Adhesive tape, 48 mm wide, is led from its roll to a cutting station over two free-turning rollers. Each roller turns on a fixed 8 mm pin with two 688 bearings (8 x 16 x 5 mm), whose outer end faces lie 52 mm apart between the pin's shoulder and a clip. Only the tape's plain back touches the roller, at 500 mm/s and with up to 30 N of tension. The lower pin's axis lies 14 mm above the line on which the tape must leave, so the roller may be no more than 28 mm across. Make 60 a year, both alike.

With 30 N of tape tension, strength decides nothing; the roller should be light and run true. I turn it from 6061 bar.

It is 52 mm long, so that both bearings sit flush with its ends, and the tape has 2 mm to spare on each side. The diameter is 26 mm. The tape then leaves the lower roller about 1 mm above its line at most, and at 500 mm/s the roller turns at 370 rpm.

A seat for a 16 mm bearing, 5 mm deep, is bored in each end with a 0.5 mm lead-in and a light press fit. Between the seats the bore narrows to 13 mm. That leaves a 1.5 mm shoulder for each outer ring and clears the pin by 2.5 mm all round. Around the bearings the wall is still 5 mm thick, so pressing them in doesn't swell the running surface.

CAD program (CadQuery, mm):

```python
"""Idler."""

import cadquery as cq

LEAD_IN = 0.5
BEARING_688 = (8, 16, 5)
SEAT_688 = (BEARING_688[1] - 0.01, BEARING_688[2])  # N7
IDLER_D = 26
IDLER_L = 52
ROLLER_BORE = 13


def seat(body, face, d, depth):
    """A fitting bore with a lead-in."""
    bored = body.faces(face).workplane().hole(d, depth)
    return bored.faces(face).edges(cq.selectors.RadiusNthSelector(0)).chamfer(LEAD_IN)


d = IDLER_D
length = IDLER_L

shell = cq.Workplane("XY").cylinder(length, d / 2).faces(">Z").workplane().hole(ROLLER_BORE)
for face in ("<Z", ">Z"):
    shell = seat(shell, face, *SEAT_688)

result = shell
```
